- Joins a gimbal's tilt motor to the tray on which the camera stands.
- Datum: the tilt axis and the motor's mounting face.
- Motor: four M2 threads on a 12 mm circle, at 45°. In its centre is a 7.99 mm bore with a 0.3 mm chamfer. A turning shaft head, 6 mm across, sits 0.5 mm inside, and a bearing 1.1 mm inside.
- Two leads pass through the shaft's middle. One is the motor's own, 2.1 mm across, which first comes out 6.8 mm from the axis, on the side away from the tray.
- Tray floor: 26 mm wide and 3 mm thick, its camera face 21 mm below the axis. Its end butts against the wall and has two M2 threads, 22.5 mm below the axis and 7.5 mm to each side.
- Load: 1.5 N on the floor, 31 mm from the wall.
- Make 1,500 a year.

The camera should turn about the motor's true axis, so screws in clearance holes aren't enough to locate the wall. A raised ring, 7.93 mm across and 0.5 mm high, enters the motor's bearing bore. It is hollowed to 6.5 mm so that it doesn't touch the turning shaft head.

To get that ring I rout the wall from 3 mm 6061 plate and face it down to 2.5 mm round it. A 24 mm disc covers the screw circle, an 18 mm neck leads down, and the foot widens to the tray's 26 mm. It ends 0.5 mm past the floor's underside.

A slot 6 mm wide lightens the neck and leaves 12 mm of metal. The camera's 47 N mm bends that at about 4 MPa. The leads get a 4.6 mm centre hole with a chamfered mouth and a 2.6 mm hole of their own. Tumbling and anodising finish it.

The model, in FreeCAD:

```python
"""Tray wall. The tilt axis is z, and the tray lies towards +x. The camera's side is at z = 0, the motor's mounting face at z = 2.5."""

import FreeCAD as App
import Part
from FreeCAD import Vector

M2_CLEAR = 2.2
LEAD_IN = 0.3

SMALL_LEAD_R = 6.8
MOTOR_BOLT_CIRCLE = 12
PILOT_PLAY = 0.06
BEARING_D = 8
BEARING_PRESS = 0.01
MOTOR_HOLES = [App.Rotation(Vector(0, 0, 1), 45 + 90 * k).multVec(Vector(MOTOR_BOLT_CIRCLE / 2, 0, 0)) for k in range(4)]
CORNER_SCREW_Y = 7.5
LINK_WINDOW_R = 2
LINK_BLEND_R = 2
SEAT_T, SEAT_BORE, SEAT_LEAD_HOLE = 2.5, 4.6, 2.6
SEAT_PILOT_D, SEAT_PILOT_H, SEAT_RELIEF_D = BEARING_D - BEARING_PRESS - PILOT_PLAY, 0.5, 6.5  # a ring that clears the shaft's head
WALL_DISC_D, WALL_NECK, WALL_FOOT_H, WALL_SLOT, WALL_SLOT_W, WALL_LIP = 24, 18, 6, (10, 19.8), 6, 0.5
TRAY_DROP = 21
TRAY_T = 3
TRAY_W = 26


def symmetric(half):
    """Corners of an outline that is symmetric about x, from those of one half."""
    return [*half, *((x, -y) for x, y in reversed(half))]


def upright_edges(shape):
    return [e for e in shape.Edges if e.BoundBox.ZLength > SEAT_T / 2]


def paddle(disc_d, neck, foot_w, foot_h, end):
    """A disc at the origin with a neck that widens to a foot at x = end."""
    step = end - foot_h
    corners = symmetric([(0, neck / 2), (step - (foot_w - neck) * 2 / 3, neck / 2), (step, foot_w / 2), (end, foot_w / 2)])
    points = [Vector(x, y, 0) for x, y in corners]
    foot = Part.Face(Part.makePolygon(points + points[:1])).extrude(Vector(0, 0, SEAT_T))
    plate = Part.makeCylinder(disc_d / 2, SEAT_T).fuse(foot).removeSplitter()
    blends = [e for e in upright_edges(plate) if 0 < e.CenterOfMass.x / end < 0.99 and abs(e.CenterOfMass.y) > 1]
    return plate.makeFillet(LINK_BLEND_R, blends)


def hole(d, x, y):
    """A cutter that passes right through the link."""
    return Part.makeCylinder(d / 2, SEAT_T + 2, Vector(x, y, -1))


def seat_link(outline, slot, slot_w, corner_x, lead_x):
    """A link that is screwed to a small motor's base; its pilot enters the bearing bore."""
    window = Part.makeBox(slot[1] - slot[0], slot_w, SEAT_T + 2, Vector(slot[0], -slot_w / 2, -1))
    window = window.makeFillet(LINK_WINDOW_R + 0.5, upright_edges(window))

    pilot = Part.makeCylinder(SEAT_PILOT_D / 2, SEAT_PILOT_H, Vector(0, 0, SEAT_T))
    pilot = pilot.cut(Part.makeCylinder(SEAT_RELIEF_D / 2, SEAT_PILOT_H, Vector(0, 0, SEAT_T)))
    link = outline.fuse(pilot).removeSplitter()

    link = link.cut(window)
    link = link.cut(hole(SEAT_BORE, 0, 0))
    link = link.cut(Part.makeCone(SEAT_BORE / 2 + LEAD_IN, SEAT_BORE / 2, LEAD_IN))
    link = link.cut(hole(SEAT_LEAD_HOLE, lead_x, 0))
    for p in [*MOTOR_HOLES, Vector(corner_x, CORNER_SCREW_Y, 0), Vector(corner_x, -CORNER_SCREW_Y, 0)]:
        link = link.cut(hole(M2_CLEAR, p.x, p.y))
    return link


WALL_CORNER_X = TRAY_DROP + TRAY_T / 2

outline = paddle(WALL_DISC_D, WALL_NECK, TRAY_W, WALL_FOOT_H, TRAY_DROP + TRAY_T + WALL_LIP)

result = seat_link(outline, WALL_SLOT, WALL_SLOT_W, WALL_CORNER_X, -SMALL_LEAD_R)
Part.show(result)
```
